In a robot's wrist, a hollow shaft takes the drive from a long tube to a mitre gear, while a second shaft spins inside it. All distances are measured back from the wrist centre.

- Two ball bearings carry it: bore 50, width 16, at 72 to 88 and 174 to 190 mm.
- Mitre gear: 35 mm bore with a 10 mm keyway, hub from 31 to 72 mm.
- Drive tube: external spline, size 35, module 1, 33 teeth, from 196 to 220 mm. It must plug in lengthwise.
- Inner shaft: 20 mm across. It runs in a ball bearing 17 x 30 x 7 at 145 to 152 mm, and in a needle bearing 26 mm outside at 38 to 54 mm. A 26 mm coupling on it fills 152 to 193 mm.
- Housing bore between the outer bearings: 80 mm.
- Torque 70 N m at peak, at 1,800 rpm.
- Needed: 3,000 a year.

Seats inside and outside must run true to each other, so this is a turned part with ground seats. Quenched and tempered 42CrMo4 tube needs no hardening afterwards.

The body stays 56 mm, which gives each 50 mm bearing a 3 mm shoulder. The rear end drops to 49 mm, so the bearing slides over it freely.

From the rear, a 33 mm bore takes the spline and clears the coupling. Further in the bore narrows to 24 mm, so no broach can be drawn through: the spline is cut on a gear shaper, and ends in a groove where the cutter runs out. Next come the ball bearing's seat and a circlip groove. The middle bore is 24 mm, 2 mm clear of the inner shaft.

The gear is pressed and keyed only on the first 18 mm of its seat. Beyond that the outside is ground slightly under 35 mm, because the needle bearing lies within and a press fit would pinch it.

Under the gear's key, sunk 3 mm, a ring of 29 by 24 mm is left: 70,000 × 14.5 / 36,900 = 28 MPa in shear.

The part in CadQuery (millimetres):

```python
"""J5 sleeve, the hollow shaft. The drive tube (J5 tube) plugs into its rear end, and the inner shaft (J6 spindle) runs inside it.
z runs forward along the axis, and the wrist centre lies at z = 1280."""

import math
import cadquery as cq

PRESS = 0.006  # bearing seats, k5
TIGHT = 0.022  # gear seats and bushes from 30 across
LEAD = 0.5  # lead-in chamfer
BEARINGS = {"6903 2RS": (17, 30, 7), "HK2016": (17, 26, 16)}  # ISO 15; the last is a needle cup with its inner ring
SEAT = {name: outside - 2 * PRESS for name, (_, outside, _) in BEARINGS.items()}
CIRCLIPS = {30: (31.4, 1.2)}  # DIN 472: bore: groove, thickness
CIRCLIP_PLAY = 0.15
KEY_W, KEY_LENGTH, KEY_SUNK = 10, 16, 3
KEY_LEVEL = 1217
SPLINE_SIZE, SPLINE_MODULE, SPLINE_SHIFT = 35, 1, 0.8  # JIS D 2001, flank fit: wherever a drive shaft is plugged in
START = 1060
STEPS = [(49, 1090, 0), (50, 1106, PRESS), (56, 1192, 0), (50, 1208, PRESS), (35, 1226, TIGHT), (35, 1242, -PRESS)]
END = STEPS[-1][1]
BORE = 24
CHIP_ROOM = 4  # the groove in which a blind keyway or spline ends
SPLINE_END, SLEEVE_SEAT = 1085, 1122
SPINDLE_BEARINGS = (1128, 1226)


def polar(r, angle):
    return r * math.cos(math.radians(angle)), r * math.sin(math.radians(angle))


def turn(profile):
    """Revolves a profile of (radius, level) about the z axis."""
    return cq.Workplane("XZ").polyline(profile).close().revolve(360, (0, 0, 0), (0, 1, 0))


def disc(r, start, end):
    return cq.Workplane("XY", origin=(0, 0, start)).circle(r).extrude(end - start)


def bore(d, mouth, floor):
    """A machined seat with a lead-in."""
    inward = math.copysign(1, floor - mouth)
    return turn([(0, mouth), (d / 2 + LEAD, mouth), (d / 2, mouth + inward * LEAD), (d / 2, floor), (0, floor)])


def flank(module, teeth, shift, reach):
    """Points (radius, half the tooth's angle) up a 20 degree involute; reach gives its root and tip, in modules from the pitch circle."""
    pitch = module * teeth / 2
    base = pitch * math.cos(math.radians(20))

    def involute(r):
        return math.tan(math.acos(base / r)) - math.acos(base / r)

    half = module * (math.pi / 2 + 2 * shift * math.tan(math.radians(20))) / (2 * pitch) + involute(pitch)
    low, tip = max(base, pitch + reach[0] * module), pitch + reach[1] * module
    return [(r, math.degrees(half - involute(r))) for r in (low, (low + tip) / 2, tip)]


def spline_hole(teeth):
    """The outline of the spline that is cut in a hub."""
    side = flank(SPLINE_MODULE, teeth, SPLINE_SHIFT, (-0.1, 1.15))
    return [polar(r, 360 * k / teeth + way * a) for k in range(teeth) for way in (-1, 1) for r, a in side[::-way]]


# The seats are ground, and the largest step stays as the bar is sold.
profile, level = [], START
for d, end, fit in STEPS:
    profile += [(d / 2 + fit, level), (d / 2 + fit, end)]
    level = end
r0, r1 = profile[0][0], profile[-1][0]
blank = turn([
    (BORE / 2, START), (r0 - LEAD, START), (r0, START + LEAD),
    *profile[1:-1],
    (r1, END - LEAD), (r1 - LEAD, END), (BORE / 2, END),
])

key_floor = 35 / 2 - KEY_SUNK
keyway = (
    cq.Workplane("YZ", origin=(key_floor, 0, KEY_LEVEL))
    .slot2D(KEY_LENGTH, KEY_W, 90)
    .extrude(40 - key_floor)
)

teeth = SPLINE_SIZE // SPLINE_MODULE - 2
spline = (
    cq.Workplane("XY", origin=(0, 0, START))
    .polyline(spline_hole(teeth))
    .close()
    .extrude(SPLINE_END - START)
)

groove, thick = CIRCLIPS[30]
result = (
    blank
    .cut(keyway)
    .cut(bore(teeth * SPLINE_MODULE, START, SLEEVE_SEAT))
    .cut(spline)
    .cut(disc(SPLINE_SIZE / 2 + 0.5, SPLINE_END, SPLINE_END + CHIP_ROOM))
    .cut(bore(SEAT["6903 2RS"], SLEEVE_SEAT, SPINDLE_BEARINGS[0] + BEARINGS["6903 2RS"][2]))
    .cut(disc(groove / 2, SPINDLE_BEARINGS[0] - thick - CIRCLIP_PLAY, SPINDLE_BEARINGS[0]))
    .cut(bore(SEAT["HK2016"], END, SPINDLE_BEARINGS[1]))
)
```
